A serving robot's steel mast straddles its motors on two upright side plates. At each end these plates need a foot to stand on the robot's floor plate. Both ends use the same part.

Seen from the middle of the foot:
- The side plates are 2 mm mild steel with inner faces 40 mm apart. Each brings a straight lower edge 24 mm long, centred on the foot.
- The floor plate is 5 mm aluminium, with two 9 mm holes 38 mm to either side, in line across the robot. Screws go in from below and are M8, 12 mm long.
- With full trays and a guest leaning on them, the rear foot is pulled up with 320 N and the front one pressed down with 650 N.
- The mast must come off for repair.
- 400 a year, indoors.

The foot turns two thin plate edges into a screwed joint that can be undone from below. It is mild steel, like the side plates, so it welds to them. It is laser cut, tumbled, and tapped only after welding, when heat can no longer shift the threads.

Thread sets the thickness. A 12 mm screw through the 5 mm floor leaves 7 mm, so the foot is 8 mm thick and the screw does not come through. Bending asks far less: 160 N on each screw, 17 mm from the middle of the side plate, gives 2.7 N·m, or 8.5 MPa.

It is 100 mm long, which leaves 8 mm beyond each M8 thread. The 30 mm width gives 3 mm beyond each end of the 24 mm plate edges, so the weld can run round them. Corners are rounded to 4 mm.

CAD program (CadQuery, mm):

```python
"""Mast foot."""

import cadquery as cq

PAD = 8
FOOT_L = 100
FOOT_W = 30
FOOT_PITCH = 76
SIDES = (1, -1)  # left, right

length = FOOT_L
width = FOOT_W
thickness = PAD
pitch = FOOT_PITCH
hole = 8

plate = (
    cq.Workplane("XY")
    .box(width, length, thickness, centered=(True, True, False))
    .edges("|Z")
    .fillet(4)
    .faces(">Z")
    .workplane(origin=(0, 0, thickness))
    .pushPoints([(0, s * pitch / 2) for s in SIDES])
    .hole(hole)
)

result = plate
```
